Behind a robot's elbow lies an open room with a belt drive and a case of coiled leads. This cover shuts it and holds the bush through which the torch cable enters. The datum is the joint face and the main axis; angles run from the motor's side, upward.

- Joint outline: R 93 round the axis and R 61 round the motor's centre, 129 mm away at -10°, joined by tangents.
- M5 threads in the elbow: at radius 85 from the axis, at 75°, 140°, 205° and 266°; at radius 53 from the motor's centre, at -55° and 35°.
- A gasket, 0.8 mm when pressed.
- Two M6 studs inside rise 44 mm above the face, 74 mm from the axis, at 120° and 300°. They hold the leads' case, which is 142 mm across, with ears of R 7 round the studs, joined to it by tangents, and rises 33 mm.
- Bush on the axis: 44 mm body, 66 mm flange outside, four M4 screws on a 56 mm circle, at 45°.
- Depth available: 70 mm.
- Spatter and dust; 400 a year.

The cover carries almost no load, but it has to be tight, spatter-proof and deep. Sheet metal would need a welded rim for this two-lobed outline. A sand casting in A356 gives shape, rim and bush seat in one, with pattern costs that 400 a year can bear.

It is 54 mm deep with a 5 mm wall, so the inside is 49 mm deep and clears the 44 mm studs. The sides have 1.5° of draft, and the outer edge is rounded to 22 mm. The inner walls round the six screw recesses have 1.5° too; straight, they would not draw cleanly from the sand over 49 mm of depth. Their draft comes off toward the joint, where it takes 1.4 mm: the walls stay over 4 mm thick and pass the leads' case by 2.5 mm. Added toward the top, it would leave only 1 mm there, which a sand casting's scatter can use up.

The six screws sit in recesses open to the side, with their heads 10 mm above the joint. Short screws then do, and the clamping force goes straight down to the gasket.

Round the axis the wall thickens to 10 mm, which gives the M4 threads their length. The bush's face and its 44 mm bore are machined there. The joint face is milled as well, and the cover is painted.

CAD program (FreeCAD, mm):

```python
"""Belt cover.

The main axis runs along x, at y = 0 and z = 200; the motor's side is +y, and z is up.
The joint face is at x = 90, and the cover rises from it toward -x.
"""

import math
import FreeCAD as App
import Part
from FreeCAD import Vector


def polar(r, angle, centre=(0, 0)):
    return centre[0] + r * math.cos(math.radians(angle)), centre[1] + r * math.sin(math.radians(angle))


def ring(circle, count, first=0, centre=(0, 0)):
    return [polar(circle / 2, first + 360 * k / count, centre) for k in range(count)]


def rim(circles, inset, *places):
    """Spots inside an outline's edge; a place is the number of a circle and an angle on it."""
    return [polar(circles[k][2] - inset, angle, circles[k]) for k, angle in places]


def pitch_radius(teeth):
    return teeth * BELT_PITCH / (2 * math.pi)


def span(small, large, teeth):
    """The distance between the pulleys of an endless belt."""
    b = BELT_PITCH * (teeth - (small + large) / 2)
    return (b + math.sqrt(b * b - 8 * (pitch_radius(large) - pitch_radius(small)) ** 2)) / 4


ELBOW_RISE = 200
STOCK = 3
DRAFT = 1.5
LEAD = 0.5
SCREW_CLEAR = 5.5
SCREW_HEAD = 8.5  # ISO 4762 head
BELT_PITCH = 5
J4_BELT = (20, 40, 82)
J4_AXIS = (0, ELBOW_RISE)
BARREL_D = 186
BARREL_BACK = 90
J4_MOTOR_TURN = -10
J4_MOTOR = polar(span(*J4_BELT), J4_MOTOR_TURN, J4_AXIS)
BELT_CASE = [(*J4_AXIS, BARREL_D / 2), (*J4_MOTOR, 61)]
BELT_COVER_X, COVER_WALL = 36, 5
COVER_EDGE = 22
SCREW_SEAT = 10  # from the joint face to the screw heads
BUSH_D = 44
BUSH_FLANGE = 66
BUSH_CIRCLE = 56
BUSH_FACE = BELT_COVER_X + 2
BUSH_END = BELT_COVER_X + 12
SCREW_PLACES = [(0, 75), (0, 140), (0, 205), (0, 266), (1, -55), (1, 35)]
SCREW_SPOTS = rim(BELT_CASE, 8, *SCREW_PLACES)


def tangents(circles, inset=0):
    """For a line drawn anticlockwise round circles (u, v, r): where it meets, passes and leaves each."""
    circles = [(u, v, r - inset) for u, v, r in circles]
    ways = [math.degrees(math.atan2(b[1] - a[1], b[0] - a[0]) - math.asin((b[2] - a[2]) / math.dist(a[:2], b[:2]))) - 90
            for a, b in zip(circles, circles[1:] + circles[:1])]
    out = []
    for c, first, last in zip(circles, ways[-1:] + ways, ways):
        sweep = (last - first) % 360
        out.append([polar(c[2], first + sweep * k / 2, c) for k in range(3)])
    return out


def outline(circles, x, inset=0):
    arcs = [[Vector(x, u, v) for u, v in arc] for arc in tangents(circles, inset)]
    edges = []
    for arc, after in zip(arcs, arcs[1:] + arcs[:1]):
        edges.append(Part.Arc(*arc).toShape())
        edges.append(Part.LineSegment(arc[2], after[0]).toShape())
    return Part.Wire(edges)


def prism(circles, start, end, draft, edge=0, inset=0):
    """An outline drawn along x; it narrows toward its end, whose edge is rounded."""
    narrowing = abs(end - start) * math.tan(math.radians(draft))
    solid = Part.makeLoft([outline(circles, start, inset), outline(circles, end, inset + narrowing)], True, True)
    if edge:
        solid = solid.makeFillet(edge, [e for e in solid.Edges if abs(e.CenterOfMass.x - end) < 1e-3])
    return solid


def rod(spot, d, start, end):
    return Part.makeCylinder(d / 2, end - start, Vector(start, *spot), Vector(1, 0, 0))


def scallops():
    """For each screw, the outline of a recess that is open to the cover's side."""
    r = SCREW_HEAD / 2 + 1.5
    return [[(*spot, r), (*outer, r + 2)] for spot, outer in zip(SCREW_SPOTS, rim(BELT_CASE, -8, *SCREW_PLACES))]


def cover_outside():
    body = prism(BELT_CASE, BARREL_BACK + STOCK, BELT_COVER_X, DRAFT, COVER_EDGE)
    recesses = [prism(circles, BELT_COVER_X - 1, BARREL_BACK - SCREW_SEAT - 2, 2, inset=-1) for circles in scallops()]
    return body.cut(recesses).removeSplitter()


def belt_cover_room():
    room = prism(BELT_CASE, BARREL_BACK + STOCK, BELT_COVER_X + COVER_WALL, DRAFT, COVER_EDGE - COVER_WALL, COVER_WALL)
    # the blocks round the recesses narrow toward the joint, so that they draw from the sand
    blocks = [prism(circles, BELT_COVER_X, BARREL_BACK + STOCK + 1, DRAFT, inset=-COVER_WALL) for circles in scallops()]
    room = room.cut(blocks).removeSplitter()
    r, height = (BUSH_FLANGE + 8) / 2, BUSH_END - BUSH_FACE
    boss = Part.makeCone(r, r - height * math.tan(math.radians(5)), height, Vector(BUSH_FACE, *J4_AXIS), Vector(1, 0, 0))
    return room.cut(boss).removeSplitter()


# joint face
cuts = [Part.makeBox(STOCK + 1, 400, 400, Vector(BARREL_BACK, -150, 0))]

# screw holes and screw seats
seat = BARREL_BACK - SCREW_SEAT
for spot in SCREW_SPOTS:
    cuts.append(rod(spot, SCREW_CLEAR, seat - 2, BARREL_BACK + LEAD))
    cuts.append(rod(spot, SCREW_HEAD + 2, seat - 2 - LEAD, seat))

# tube bush face
cuts.append(rod(J4_AXIS, BUSH_FLANGE + 2, BELT_COVER_X - LEAD, BUSH_FACE))

# tube bush seat, with its bevel
cuts.append(rod(J4_AXIS, BUSH_D, BUSH_FACE - LEAD, BUSH_END + 1))
cuts.append(Part.makeCone(BUSH_D / 2 + 2 * LEAD, BUSH_D / 2, 2 * LEAD, Vector(BUSH_FACE - LEAD, *J4_AXIS), Vector(1, 0, 0)))

# tube bush screws
for spot in ring(BUSH_CIRCLE, 4, 45, J4_AXIS):
    cuts.append(rod(spot, 4, BUSH_FACE - LEAD, BUSH_END + LEAD))

part = cover_outside().cut(belt_cover_room()).removeSplitter()
result = part.cut(cuts).removeSplitter()
Part.show(result)
```
